- A gear on a moving carriage runs along this part and drives it 1,170 mm.
- Datum: x along the travel, z from the floor, depth from the wall's seat.
- Gear: module 2, 20 degrees, 40 teeth, 12 wide, from 4 to 16 off the seat. It may float 2 either way. Its axis is at z 210 and travels from x 226 to 1,396; at x 226 a tooth points straight down.
- The wall's top is at z 172. Below, bearing blocks pass at z 154. The seat runs from x 165 to 1,533.
- The wall has 6 mm holes for M5 screws, put in from its far side, every 140 from x 200 to 1,460 at z 161.5.
- Tooth force: 2,000 N if one side takes all.
- Light grease, indoors. Each robot has two: 400 a year.

Bright square bar of C45, 16 x 16 mm, gives straight faces without milling; only the teeth are cut, with a rack milling cutter. Drawn bar bows when one side is cut, so the rack is pressed straight before it is fitted. It is 1,346 mm long, so the gear meets full teeth at both ends of its travel.

The tooth tips are level with the wall's top at z 172, which puts the pitch line at z 170, one gear radius under the axis. The underside is at z 156, 2 mm over the passing blocks.

With the gear floated 2 mm inboard, 10 mm of tooth width still meets. Taking a form factor of 0.48, the root sees 2,000 / (10 x 2 x 0.48) = 208 MPa, which C45 bears.

The screws come from behind, so the rack has ten M5 threads right through. They lie 10.5 mm below the tips, which leaves 3.5 mm under the tooth roots. The play in the wall's holes lets the rack be set to its gear.

The part in build123d (millimetres):

```python
"""Rack. Here y is the height from the floor, and z is the depth from the bar's middle, 8 off the seat; a gap lies under the gear's axis at x 226."""

from math import pi, radians, tan
from build123d import *

DECK = 175
TOP_T = 3
WALL_TOP = DECK - TOP_T
MODULE = 2
BACKLASH = 0.15
RACK, RACK_START, RACK_END = 16, 170, 1516
RACK_SCREWS, RACK_SCREW_Z = [200 + 140 * k for k in range(10)], WALL_TOP - 10.5
SHAFT_X = 226
DOWN = (Align.CENTER, Align.CENTER, Align.MAX)


def bore(places, d, deep, point=False):
    """Holes in the open part, each along its place's -z; point: with the drill's cone."""
    with Locations(*places):
        Cylinder(d / 2, deep, align=DOWN, mode=Mode.SUBTRACT)
    if point:
        with Locations(*[p * Pos(0, 0, -deep) for p in places]):
            Cone(0, d / 2, d / 2 * tan(radians(31)), align=DOWN, mode=Mode.SUBTRACT)


RACK_GAPS = [SHAFT_X + k * pi * MODULE for k in range(-8, 205)]

pitch_line, slope = WALL_TOP - MODULE, tan(radians(20))
gap = [((pi * MODULE + BACKLASH) / 4 + dz * slope, pitch_line + dz) for dz in (MODULE, -1.25 * MODULE)]
teeth = [(x + way * half, z) for x in RACK_GAPS for way, flank in ((-1, gap), (1, gap[::-1])) for half, z in flank]
with BuildPart() as part:
    with BuildSketch():
        Polygon((RACK_END, WALL_TOP), *teeth[::-1], (RACK_START, WALL_TOP), (RACK_START, WALL_TOP - RACK), (RACK_END, WALL_TOP - RACK), align=None)
    extrude(amount=RACK / 2, both=True)
    bore([Pos(x, RACK_SCREW_Z, RACK / 2) for x in RACK_SCREWS], 5, RACK)

result = part.part
```
